This shell joins the wrist tube of a forearm prosthesis to the inner socket that holds the limb. Measured from its wrist end along the tube's axis, the tube's skirt, 49.7 mm across, enters 16 mm; a 37 x 18.5 mm battery lies from 8 to 78 mm; the inner socket's rounded end, about 55 x 58 mm, needs steadying near 123 mm, with a way past it for a lead on each side; two electrodes at 151 mm have their backs 37 mm to the thumb and little-finger sides of the limb's axis, itself 0.7 mm towards the little finger, and may move out by half a millimetre; and an oval collar of 81.3 x 77.3 mm, centred 3.5 mm towards the little finger, fills the last 11 mm. The collar has M3 threads at its four quarter points, 202 mm along, and its flange lands on the shell's end at 208 mm. The shell takes 440 N of pull with 23 N m of bending, meets sweat and rain, and is needed 200 times a year.

The shell has to hold the tube and the inner socket in line and stop two electrodes. At 200 a year I sinter it in PA12, so bulkhead and ribs grow with the 2.2 mm wall and need no tool, then seal it so that it can be washed.

Bending goes into the inner socket at two places, the collar and a 2.5 mm bulkhead, 80 mm apart: 23/0.08 = 290 N each, with 0.15 mm of play. A 73 x 16 mm slot through the bulkhead passes the leads.

The four screws then take only pull and twist: 110 N on 3 x 2.6 mm is 14 MPa, counting the 0.4 mm pads under their heads.

The neck is bored to 50 mm, which leaves a 0.15 mm glue line round the skirt. This bore is blasted and gets no sealer, since the glue must grip bare nylon. Over 16 mm the glue sees about 0.2 MPa from pull and 0.7 MPa from bending.

Two ribs stand 0.4 mm behind each electrode. Outside there are two raised bands and a blister.

The part in FreeCAD (millimetres):

```python
"""Outer socket. Z runs along the wrist tube's axis towards the hand, X to the thumb side; the wrist end lies at z = -92, the rim at z = -300."""

import math
import FreeCAD as App
import Part
from FreeCAD import Vector


def polar(r, angle, centre=(0, 0)):
    return centre[0] + r * math.cos(math.radians(angle)), centre[1] + r * math.sin(math.radians(angle))


FAR = 150
HAND_Z = 345
WRIST_END = -92
SKIRT_D = 49.7
SKIRT_END = -108
BOND_LINE = 0.15
SOCKET_WALL, SOCKET_X, LIMB_X, RIM_HALF_X, RIM_HALF_Y, RIM_Z, RIM_TOP, RIM_SCREW_Z = 2.2, -3.5, -0.7, 43, 41, -300, -288, -294
LINER_PLAY = 0.15
BULKHEAD_Z = -215
BULKHEAD_T = 2.5
LEAD_WAY = (73, 16)
BANDS, BAND_RISE = [(-251, 14, -4), (-280, 13, 0)], 0.6  # height, width, slant
ELECTRODE = (27, 18, 10)
ELECTRODE_Z = -243
ELECTRODE_X = 27
SOCKET = [(RIM_Z, SOCKET_X - RIM_HALF_X, SOCKET_X + RIM_HALF_X, -RIM_HALF_Y, RIM_HALF_Y, 2, 0),
          (RIM_TOP, SOCKET_X - RIM_HALF_X, SOCKET_X + RIM_HALF_X, -RIM_HALF_Y, RIM_HALF_Y, 2, 0),
          (-264, -46, 43.5, -42, 42, 2, 0), (-240, -43.5, 42, -41, 41, 2, 0), (-212, -41.5, 41.5, -39, 39, 2, 0), (-182, -39, 40.5, -37, 37, 2, 0), (-167, -37, 40, -36, 36, 2, 0),
          (-153, -34, 39.5, -34, 34, 2, 0), (-138, -30.5, 36, -31.5, 31.5, 2, 0), (-126, -28.5, 32.5, -29.5, 29.5, 2, 0), (-105, -27.5, 31, -28.5, 28.5, 2, 0), (WRIST_END, -27, 29.5, -27.5, 27.5, 2, 0)]
LINER = [(z, x - a, x + a, -b, b, 2, 0) for z, x, a, b in
         [(-HAND_Z - 1, SOCKET_X, 34, 35), (-333, SOCKET_X, 31, 34), (-310, SOCKET_X, 38, 35.5), (RIM_TOP, SOCKET_X, 36, 35),  # outside of the inner socket; its bore is 58 wide above the epicondyles, 72 over them
          (-258, LIMB_X, 30.5, 34.5), (-228, LIMB_X, 29, 31.5), (-180, LIMB_X, 26, 27)]]
BLISTER = [(-253, 37, 45.5, -9, 9, 2.5, 0), (-243, 37, 45.5, -9, 9, 2.5, 0), (-231, 37, 42.5, -7, 7, 2.5, 0)]


def spline(points, start, end):
    """A smooth cubic edge through points at parameters 0, 1, 2..., with the derivatives start and end."""
    last = len(points) - 1
    poles = [points[0], points[0] + start * (1 / 3), *points[1:-1], points[-1] - end * (1 / 3), points[-1]]
    for _ in range(40):  # converges fourfold or better with each sweep
        for k in range(1, last):
            before = 1 / 4 if k == 1 else 1 / 6
            after = 1 / 4 if k == last - 1 else 1 / 6
            poles[k + 1] = (points[k] - poles[k] * before - poles[k + 2] * after) * (1 / (1 - before - after))
    curve = Part.BSplineCurve()
    curve.buildFromPolesMultsKnots(poles, [4] + [1] * (last - 1) + [4], [float(k) for k in range(last + 1)], False, 3)
    return curve.toShape()


def section(z, x0, x1, y0, y1, n, mid):
    """A skin's outline at height z. n: 2 an ellipse, 3 full, 6 nearly square."""
    x, half, edges = (x0 + x1) / 2, (x1 - x0) / 2, []
    for way, high in ((1, y1 - mid), (-1, y0 - mid)):
        turns = [k * math.pi / 200 for k in range(201)]
        fine = [Vector(x + way * half * math.copysign(abs(math.cos(t)) ** (2 / n), math.cos(t)), mid + high * round(math.sin(t), 12) ** (2 / n), z) for t in turns]
        run = [0]
        for a, b in zip(fine, fine[1:]):
            run.append(run[-1] + a.distanceToPoint(b))
        between = []
        for k in range(1, 12):
            s = run[-1] * k / 12
            i = max(j for j in range(200) if run[j] <= s)
            between.append(fine[i] + (fine[i + 1] - fine[i]) * ((s - run[i]) / (run[i + 1] - run[i])))
        tangent = Vector(0, math.copysign(run[-1] / 12, high), 0)
        edges.append(spline([fine[0], *between, fine[-1]], tangent, tangent * -1))
    return Part.Wire(edges)


def dome(row, depth):
    """Rows that close a skin's end over that depth."""
    z, x0, x1, y0, y1, n, mid = row
    x = (x0 + x1) / 2
    return [(z + depth * (1 - math.sqrt(1 - f * f)), x + (x0 - x) * f, x + (x1 - x) * f, mid + (y0 - mid) * f, mid + (y1 - mid) * f, n, mid)
            for f in (0.12, 0.2, 0.3, 0.4, 0.5, 0.6, 0.7, 0.8, 0.87, 0.93, 0.97)]


def even(rows, count):
    """Rows at even steps, on curves that pass through the given ones without overshooting."""
    steps = [math.hypot(b[0] - a[0], max(abs(v - u) for u, v in zip(a[1:5], b[1:5]))) for a, b in zip(rows, rows[1:])]
    rates = [[(v - u) / h for u, v in zip(a, b)] for a, b, h in zip(rows, rows[1:], steps)]
    slopes = [rates[0], *([2 * p * q / (p + q) if p * q > 0 else 0 for p, q in zip(a, b)] for a, b in zip(rates, rates[1:])), rates[-1]]
    out = []
    for i in range(count):
        s, k = i * sum(steps) / (count - 1), 0
        while k < len(steps) - 1 and s > steps[k]:
            s, k = s - steps[k], k + 1
        t, h = s / steps[k], steps[k]
        out.append([(1 + 2 * t) * (1 - t) ** 2 * a + t * (1 - t) ** 2 * h * p + t * t * (3 - 2 * t) * b + t * t * (t - 1) * h * q
                    for a, b, p, q in zip(rows[k], rows[k + 1], slopes[k], slopes[k + 1])])
    return out


def skin(rows, wall=0, start=0, end=0, past=1, count=20):
    """A smooth solid through rows, or the room that lies a wall inside it. start and end: depth of a dome there; a room runs past an open end."""
    def slope(k, i):
        a, b = rows[max(k - 1, 0)], rows[min(k + 1, len(rows) - 1)]
        return (b[i] - a[i]) / (b[0] - a[0])

    rows = [(r[0], *(r[i] + wall * math.hypot(1, slope(k, i)) * (1 if i % 2 else -1) for i in range(1, 5)), *r[5:]) for k, r in enumerate(rows)]
    for way, depth in ((1, start), (-1, end)):
        first, *rest = rows[::way]
        first = (first[0] + way * (wall if depth else -past * bool(wall)), *first[1:])
        rows = ((dome(first, way * (depth - wall)) if depth else [first]) + rest)[::way]
    return Part.makeLoft([section(*r) for r in even(rows, count)], True, False, False, 8)


RIM_FIXINGS = [(Vector(*polar(r, a, (SOCKET_X, 0)), RIM_SCREW_Z), Vector(*polar(1, a), 0)) for r, a in [(RIM_HALF_X, 0), (RIM_HALF_Y, 90), (RIM_HALF_X, 180), (RIM_HALF_Y, 270)]]
RIM_PAD = 0.4
RIM_PAD_D = 9
ELECTRODE_SEATS = [(LIMB_X + s * ELECTRODE_X, s) for s in (1, -1)]

# bulkhead: bears on the inner socket near the limb's end
bulkhead = Part.makeBox(FAR, FAR, BULKHEAD_T, Vector(LIMB_X - FAR / 2, -FAR / 2, BULKHEAD_Z))
lead_way = Part.makeBox(*LEAD_WAY, BULKHEAD_T, Vector(LIMB_X - LEAD_WAY[0] / 2, -LEAD_WAY[1] / 2, BULKHEAD_Z))
lead_way = lead_way.makeFillet(3, [e for e in lead_way.Edges if abs(e.Length - BULKHEAD_T) < 1e-6])
bulkhead = bulkhead.cut(lead_way).cut(skin(LINER, -LINER_PLAY, end=26, count=32))

bands = []
band_skin = skin(SOCKET, -BAND_RISE, count=32)
for z, width, slant in BANDS:
    slab = Part.makeBox(FAR, FAR, width, Vector(-FAR / 2, -FAR / 2, z - width / 2))
    slab.rotate(Vector(0, 0, z), Vector(0, -1, 0), -slant)
    bands.append(slab.common(band_skin))

room = skin(SOCKET, SOCKET_WALL, count=32)
room = room.cut(Part.makeBox(FAR, FAR, FAR, Vector(-FAR / 2, -FAR / 2, SKIRT_END)))
room = room.cut(bulkhead)
ribs = []
for x, s in ELECTRODE_SEATS:  # ribs stop an electrode before its legs can unsnap
    low = x + s * (ELECTRODE[2] + 0.4) - (10 if s < 0 else 0)
    length = ELECTRODE[0] - 4
    for y in (-5, 5):
        ribs.append(Part.makeBox(10, 2, length, Vector(low, y - 1, ELECTRODE_Z - length / 2)))
room = room.cut(ribs)

socket = skin(SOCKET, count=32)
socket = socket.makeFillet(1, [e for e in socket.Edges if e.CenterOfMass.z > WRIST_END - 0.5])
socket = socket.fuse(bands)
socket = socket.fuse(skin(BLISTER, start=3, end=6).translated(Vector(0, 0.5, 0)))
socket = socket.cut(room)
socket = socket.fuse([Part.makeCylinder(RIM_PAD_D / 2, 1.5, at + out * (RIM_PAD - 1.5), out) for at, out in RIM_FIXINGS])
bores = [Part.makeCylinder(SKIRT_D / 2 + BOND_LINE, WRIST_END - SKIRT_END + 1, Vector(0, 0, SKIRT_END - 1))]
bores += [Part.makeCylinder(3.4 / 2, 5, at + out, out * -1) for at, out in RIM_FIXINGS]
socket = socket.cut(bores)

result = socket
Part.show(result)
```
